Each end of the washer's hood has a mouth through which crates pass, and I need the member across its top. The same part should fit both ends.

It joins two uprights whose outer sides are 1,596 mm apart and whose faces are 108 mm wide. They are channels of 1.5 mm sheet, mitred at 45° at the top, with returns 50 mm deep along the mouth. The member's top lies 460 mm above the table. Loads reach 201 mm above the table.

Behind it, the 1.5 mm roof sheet begins 100 mm from the front, flush with the top. Two 40 mm square roof rails end 60 mm from the front, just under the roof, 712 to 752 mm from the middle. They are fixed here.

A strip curtain hangs from a flat rail, 1,336 mm long and 30 mm high; together they weigh about 4 kg. The rail's front lies 50 mm behind the mouth's front, and its top edge 106.5 mm below the roof's top.

Hot spray wets the back; the front is seen by everyone. Yearly need: 80.

What is wanted is a stiff frame piece that also carries roof and curtain. A channel folded from 1.5 mm stainless 304 gives each of these its own edge, and stays open at the back for brake and torch. It is laser-cut and brushed.

The face is 108 mm high, equal to the uprights, so both ends can be mitred at 45°. This leaves a mouth 1,380 mm wide and 352 mm high. Under the curtain's rail 323 mm remain, well over the 201 mm of the tallest load.

The top flange is 100 mm deep. It butts flush against the roof sheet, and laps the ends of the roof rails by 40 mm for welding.

The lower flange is 50 mm deep, so the curtain's rail can be welded straight to its rear edge. The mitres cross only the flat of the face, and the lower flange ends where the uprights' returns begin.

The piece is symmetrical and fits either end.

The model, in OpenSCAD:

```openscad
// Lintel, standing on one end: its length runs along z from 0, its top is x = 0 with the mouth toward -x, and its front is y = 0.

$fn = 96;

T = 1.5;  // skin sheet; every fold has an inside radius of one thickness
HALF = 800;
TUBE_WALL = 2;
SKIN = HALF - TUBE_WALL;
PORTAL = 100;
PORTAL_FACE = 108;
REVEAL = 50;

length = 2 * SKIN;
b = 2 * T;
eps = 0.01;

// Channel outline, set in by inset, with its two front corners rounded about the fold centres.
module outline(inset, top) {
    hull() {
        for (x = [b - PORTAL_FACE, -b])
            translate([x, b]) circle(r = b - inset);
        translate([inset - PORTAL_FACE, b])
            square([PORTAL_FACE - 2 * inset, top - b]);
    }
}

// Folded sheet: a long flange at x = 0 and a short one at the reveal.
module folded() {
    linear_extrude(length)
        difference() {
            outline(0, PORTAL);
            outline(T, PORTAL + eps);
            translate([-PORTAL_FACE - eps, REVEAL])
                square([PORTAL_FACE / 2, PORTAL]);
        }
}

// Waste beyond the mitre at the end z = 0.
module mitre() {
    translate([0, PORTAL + eps, 0])
        rotate([90, 0, 0])
            linear_extrude(PORTAL + 2 * eps)
                polygon([
                    [eps, -eps],
                    [eps, b],
                    [-b, b],
                    [b - PORTAL_FACE, PORTAL_FACE - b],
                    [b - PORTAL_FACE, PORTAL_FACE],
                    [-PORTAL_FACE - eps, PORTAL_FACE],
                    [-PORTAL_FACE - eps, -eps]
                ]);
}

difference() {
    folded();
    mitre();
    translate([0, 0, length]) mirror([0, 0, 1]) mitre();
}
```
